- Job: covers the nose of an arm-worn drive pack, where five tendons fan out. A carer opens it each time the glove is washed.
- Datum: the middle of the nose's tip, on its top rim; x runs back.
- The rim is flat, 30 mm wide at the tip and 46.7 mm from x = 26 on. Its corners are rounded by 3 mm at the tip and 10 mm at x = 26. A taller box wall stands at x = 48.5.
- The tip wall, 4 mm thick, has a slot 7.3 mm wide, open at the top. In it lies the trunk's nipple, with a neck 7 mm across and its axis 6.5 mm under the rim. The nipple must not lift out.
- The tendons' pull goes into the tip wall. The hatch sees only tugs on the trunk.
- M3 threaded inserts sit in the rim's level at x = 5.5, 10.5 mm to each side.
- Lint and crumbs stay out. 50 a year.

The cover has two tasks: closing the nose and trapping the nipple. A flat plate, 1.5 mm thick, follows the rim's outline and stops 0.25 mm short of the box wall, so it drops straight in.

A tongue under its front edge fills the open top of the slot. It is 4 mm long, like the tip wall, and 6.8 mm wide, with 0.25 mm of play on each side. It reaches 2.85 mm down and ends 0.15 mm above the nipple's neck. So the nipple is held without being clamped, and can't lift while the hatch is on.

Two 3.4 mm holes match the inserts. They are close to the tongue, where a tug on the trunk arrives. The rear edge has no screw and relies on the plate's stiffness, which I accept for a cover that comes off often. The top edge is chamfered by 0.5 mm.

Powder-printed PA12, face down, makes plate and tongue in one piece.

The model, in build123d:

```python
"""Hatch. It shuts the nose, and its tongue keeps the nipple in its slot."""

from build123d import *

BASE = (Align.CENTER, Align.CENTER, Align.MIN)
CORNER = (Align.MIN, Align.MIN, Align.MIN)
PACK_FRONT = 48.5
WALL = 1.5
SLIDE = 0.25
M3_CLEAR = 3.4
PITCH = 9
LANE = 7.7
LANE_Z = 9
LANE_TOP = 15.5
TRACK = 2 * PITCH + LANE / 2
NOSE_TIP, NOSE_TAPER, NOSE_WALL, HATCH_SCREWS = 30, 26, 4, [(5.5, -10.5), (5.5, 10.5)]
NIPPLE_NECK = 7
NIPPLE_SLOT = NIPPLE_NECK + 0.3


def block(x, y, z, mode=Mode.ADD):
    """A box from and to each pair of values, in the part being built."""
    with Locations((min(x), min(y), min(z))):
        Box(*(abs(b - a) for a, b in (x, y, z)), align=CORNER, mode=mode)


def post(places, d, start, end, mode=Mode.ADD):
    """Upright cylinders from z to z, in the part being built."""
    with Locations(*[(x, y, min(start, end)) for x, y in places]):
        Cylinder(d / 2, abs(end - start), align=BASE, mode=mode)


def nose_outline(z, start, end, inset=0):
    """From x to x, that far inside its side walls."""
    tip, root = NOSE_TIP / 2 - inset, TRACK + WALL - inset
    half = [(start, tip + (root - tip) * start / NOSE_TAPER), (NOSE_TAPER, root), (end, root)]
    with BuildSketch(Plane.XY.offset(z), mode=Mode.PRIVATE) as outline:
        Polygon(*[(x, -y) for x, y in half], *half[::-1], align=None)
        if not inset:
            fillet(outline.vertices().group_by(Axis.X)[0], 3)
            fillet(outline.vertices().group_by(Axis.X)[-2], 10)
    return outline.sketch


with BuildPart() as hatch:
    extrude(nose_outline(0, 0, PACK_FRONT - SLIDE), WALL)
    chamfer(hatch.edges().group_by(Axis.Z)[-1], 0.5)
    block((0, NOSE_WALL), (SLIDE - NIPPLE_SLOT / 2, NIPPLE_SLOT / 2 - SLIDE), (LANE_Z + NIPPLE_SLOT / 2 - LANE_TOP, 0))
    post(HATCH_SCREWS, M3_CLEAR, 0, WALL, Mode.SUBTRACT)

result = hatch.part
```
